A stack of 3 mm PVC discs and plastic spacers is clamped on a 20 mm square shaft by a nut and a disc spring at each end. Between the spring and the last disc we need a washer that spreads 2.1 kN.

Measured from that disc's outer face, the square ends 0.5 mm further out, and the stack's length can let it stand up to 2 mm more. Beyond it the shaft has a neck 17.6 mm across and 3 long, and then an M20 × 1.5 thread. The spring is 40 mm across and bears on the washer with its outer edge; the spacer on the disc's other side is 44 across with a 28.6 bore. It all runs in sea water and oil. 60 a year.

The square's corners reach 28.3 mm across, so a plain washer would land on the shaft's end and leave the discs loose. This one has a recess 28.6 mm in diameter and 2.5 deep. It swallows the 0.5 mm that the square stands out and leaves the 2 mm of scatter.

The outside is 48 mm and the thickness 5. The spring's edge, at 20 mm radius, presses straight above the land that bears on the disc, so the 2.5 mm web hardly bends. The land covers about 1,050 mm²: 2,100 N makes 2 MPa, mild for PVC. The recess matches the spacer's bore, so the disc is gripped over nearly the same ring on both faces.

The bore is 20.5 mm, which slides over the thread. With the square 0.5 mm out, the web covers the first 1.5 mm of thread, and the bore centres the washer there with 0.25 mm of play; the square then reaches no deeper than the 0.5 mm chamfer at the recess's mouth. With a short stack the bore can lie wholly over the neck, and the recess centres the washer instead, with 0.16 mm of play all round the square's corners. The washer is turned from stainless 316 bar, recess and bore in one chucking, then parted off and faced.

CAD program (CadQuery, mm):

```python
"""Clamp washer. Its recess, at z = 0, covers the end of the square."""

import cadquery as cq

SPACER_BORE = 28.6
WASHER_D = 48
WASHER_T = 5
WASHER_RECESS = 2.5
WASHER_BORE = 20.5

washer = (
    cq.Workplane("XY")
    .circle(WASHER_D / 2)
    .extrude(WASHER_T)
    .faces("<Z")
    .workplane()
    .hole(SPACER_BORE, WASHER_RECESS)
    .faces("<Z")
    .edges()
    .chamfer(0.5)
    .faces(">Z")
    .workplane()
    .hole(WASHER_BORE)
)

result = washer
```
